A pump impeller hangs on the lower end of its shaft, held up by one bolt. The bolt's own spring washer is smaller than the hub's bore, so a part between them must carry the hub.

- Datum: the hub's flat lower face. The shaft ends 1.5 mm above it, inside the bore.
- Hub: 36 mm outside, 20 mm bore, with a keyway that reaches 12.8 mm from the axis.
- Bolt: M8, on the axis, with a spring washer 14.8 mm across.
- Load: 400 N of thrust pulls the impeller down, besides the bolt's tightening force.
- Coolant enters the impeller round the hub, so nothing may stand out beyond its 36 mm.
- Constantly wet with water-based coolant up to 50 °C, carrying chips.
- 3,000 are needed each year.

The part is a bridge: the bolt presses near its centre and the hub bears on its outer ring. A flat washer does this, laser cut from stainless 304, which needs no coating in coolant.

The outside is 32 mm. That covers the keyway's end by about 3 mm and stays 2 mm inside the hub's edge, out of the flow. The hole is 9 mm, for an M8 bolt.

Thickness follows from bending, because the shaft's end stands back and gives no support. The spring washer presses at a mean radius of 5.8 mm and the bore's edge carries at 10 mm, a lever of 4.2 mm. With 6 kN in the bolt, the 3.42 mm stock sees an average of 6,000 x 4.2 / 2π / (11.5 x 3.42² / 6) = 179 MPa, below the yield of about 205 MPa. By the same sum a 2 mm washer would reach 520 MPa and dish. The bolt should therefore not be tightened much beyond 6 kN, which is still 15 times the thrust.

CAD program (OpenSCAD, mm):

```openscad
// Impeller washer. Its underside is at z = 0; the hub's lower face rests on its top, at z = WASHER_T.

$fn = 96;

CLEAR_8 = 9;  // clearance bore for M8
WASHER_D = 32;
WASHER_T = 3.42;

eps = 0.01;

difference() {
    cylinder(d = WASHER_D, h = WASHER_T);
    translate([0, 0, -eps])
        cylinder(d = CLEAR_8, h = WASHER_T + 2 * eps);
}
```
